2,000 robot chassis a year need an upper floor, 234 mm up, that ties the wheel guides together and carries boards and upper frame. Positions are in mm from the axis, y forward. Keep mass low and stay within 230 mm radius.

- Supports below, with M6 threads: standoffs (±174, −98), (±146, 106); guide rods (±128, ±48).
- Wheel springs push up with 160 N each at (±128, 0), through seats with M6 threads.
- The upper frame, 300 N, stands on M6 pillars at (±90, 55), (±186, −52).
- M4 from above: scanner (±38, 156 and 188); bracket (±24, −172); ring at 202 radius, 42°, 138°, 222°, 318°.
- M4 screws pass upward to the skirt at 218 radius: 12°, 66°, 114°, 168° and opposite.
- Two boards, 130 × 100, centred at (±76, −42), on M3 posts 5 mm inside their edges.
- An 11 mm hose at (0, −152); plugged looms at (±62, −132), (0, 100).

Everything here meets one flat plane, so a flat plate does the job: a 452 mm disc of 4 mm aluminium 5052, laser cut and tapped. In steel the same disc would weigh about 3 kg more.

The thickness follows from the springs and the threads. Each spring pushes midway between two guide rods 96 mm apart. Taking a strip 60 mm wide, less the 6 mm stud hole, 160 × 96/4 = 3.8 N m gives 27 MPa, far below what the alloy bears. Four millimetres also gives the M4 screws a full diameter of thread, so ring, scanner and bracket need no nuts.

The spring seats screw onto self-clinching M6 studs. Pressed-in posts carry the boards.

Three 40 mm holes with grommets let the looms through with their plugs on. The hose has a 14 mm hole. The stud and post holes are drilled, because their press fit needs a truer hole than the laser's.

The part in build123d (millimetres):

```python
"""Deck."""

import math
from build123d import *

SCANNER_Y = 172


def pair(x, *rest):
    return [(x, *rest), (-x, *rest)]


def four(x, y, centre=(0, 0)):
    return [(centre[0] + i * x, centre[1] + j * y) for j in (1, -1) for i in (1, -1)]


def polar(r, degrees):
    return r * math.cos(math.radians(degrees)), r * math.sin(math.radians(degrees))


PLATE = 4
CLEAR = {3: 3.4, 4: 4.5, 5: 5.5, 6: 6.6}  # ISO 273 medium
CLINCH_HOLE = {3: 4.2, 4: 5.4, 5: 6.4}
DECK_R = 226
SLIDE_X = 128
ROD_Y = 48
RODS = four(SLIDE_X, ROD_Y)
STANDOFFS = pair(174, -98) + pair(146, 106)
SPACERS = pair(90, 55) + pair(186, -52)
RING_CUPS = [polar(202, a) for a in (42, 138, 222, 318)]
SKIRT_BOSSES = [polar(218, a) for a in (12, 66, 114, 168)]
DECK_HOLES, CABLE_HOLE = pair(62, -132) + [(0, 100)], 40
POWER_AT = (-76, -42)
MOTION_AT = (76, -42)
BOARD_SIZE = (130, 100)
BOARD_MARGIN = 5
MOUNT_SCREWS = four(38, 16)
HOSE = (11, 8)
SPOUT_Y = -152
SERVICE_SCREWS = pair(24, -172)


def holes(points, d):
    """Round holes in the sketch in hand; a tapped hole is drawn at its thread's diameter."""
    with Locations(*points):
        Circle(d / 2, mode=Mode.SUBTRACT)


def shifted(points, by):
    return [(x + by[0], y + by[1]) for x, y in points]


def board_holes(size, centre=(0, 0)):
    return four(size[0] / 2 - BOARD_MARGIN, size[1] / 2 - BOARD_MARGIN, centre)


ENDS = (Rot(0, 0, 0), Rot(0, 0, 180))  # front and rear


def plan_of(places, points):
    return [tuple((place * Pos(*p)).position)[:2] for place in places for p in points]


with BuildPart() as part:
    with BuildSketch():
        Circle(DECK_R)
        holes(DECK_HOLES, CABLE_HOLE)
        holes([(0, SPOUT_Y)], HOSE[0] + 3)
        holes(STANDOFFS + SPACERS + RODS, CLEAR[6])
        holes(pair(SLIDE_X, 0), 6)  # for self-clinching studs
        holes(plan_of(ENDS, SKIRT_BOSSES), CLEAR[4])
        holes(RING_CUPS + SERVICE_SCREWS + shifted(MOUNT_SCREWS, (0, SCANNER_Y)), 4)
        holes(board_holes(BOARD_SIZE, POWER_AT) + board_holes(BOARD_SIZE, MOTION_AT), CLINCH_HOLE[3])
    extrude(amount=PLATE)

result = part.part
```
